A small winch drum needs side walls to keep 20 m of 7.6 mm tether on its 100 mm barrel, 106 mm long. No guide lays the turns; wound evenly they reach 162 mm across, but they may heap. Each end of the barrel takes four 3.5 mm thread-forming screws, with heads 2.9 mm high, on a 30 mm radius. An 18 mm shaft passes through, and a fixed bearing stand begins 7 mm beyond the barrel's end. The opening in the deck below leaves room for a radius of 103 mm about the shaft, and its sides too are 7 mm beyond the barrel's ends. A climbing turn may push sideways with the full pull of 52 N. Splashed with salt water; 30 a year.

The 7 mm gap fixes the thickness: 3 mm of sheet and 2.9 mm of screw head leave 1.1 mm to the bearing stand. The sheet is aluminium 5052-H32, which cuts by laser and stands salt splashes. Its edges are deburred, because a climbing turn rubs on them.

The diameter comes from heaping. At 200 mm the wall stands 19 mm above an even winding, and the drum holds 2.5 litres against 1.16 for the tether packed square, so it is under half full. The deck's edge still clears it by 3 mm.

At worst a heaped turn pushes out at the rim midway between two screws, 79 mm from the line through them. Across the chord on that line, 187 mm of material, 52 N bends the sheet to 15 MPa on average. The hole's edge sees more, so the wall should be tried with a deliberately bad winding.

Stiffness decides the material. Acrylic is too limp: with its modulus of 3,000 MPa, the same load on the same chord bends the rim out by nearly 7 mm, and it has only 4 mm before it rubs on the bearing stand and the deck. Aluminium, with 70,000 MPa, bends about 0.3 mm. A wall of it weighs 250 g, which is 140 g more than in acrylic.

The shaft hole is 18.5 mm and the screw holes are 4 mm.

The model, in build123d:

```python
"""Drum flange."""

import math
from build123d import *

CLEAR = {2: 2.3, 2.2: 2.5, 2.5: 2.7, 2.9: 3.3, 3: 3.4, 3.5: 4, 4: 4.5, 5: 5.5, 6: 6.6}
SKIN_T = 3  # aluminium 5052-H32 sheet, deburred: acrylic would bend onto the bearing stand
DRUM_D = 200
CORE_SCREWS = [(30 * math.cos(math.radians(a)), 30 * math.sin(math.radians(a))) for a in range(45, 360, 90)]
SHAFT_D = 18
STANDING = (Align.CENTER, Align.CENTER, Align.MIN)
UP = (0, 0, 1)
CUT = Mode.SUBTRACT


def level(points, z):
    return [(x, y, z) for x, y in points]


def facing(point, way, across=None):
    """A place whose z points along way."""
    return Plane(origin=point, x_dir=across, z_dir=way).location


def rods(d, starts, way, length, mode=Mode.ADD):
    with Locations(*[facing(p, way) for p in starts]):
        Cylinder(d / 2, length, align=STANDING, mode=mode)


def holes(d, starts, way, depth):
    rods(d, starts, way, depth, CUT)


def disc(d, z0, z1, mode=Mode.ADD):
    rods(d, [(0, 0, z0)], UP, z1 - z0, mode)


with BuildPart() as flange:
    disc(DRUM_D, 0, SKIN_T)
    disc(SHAFT_D + 0.5, 0, SKIN_T, CUT)
    holes(CLEAR[3.5], level(CORE_SCREWS, 0), UP, SKIN_T)

result = flange.part
```
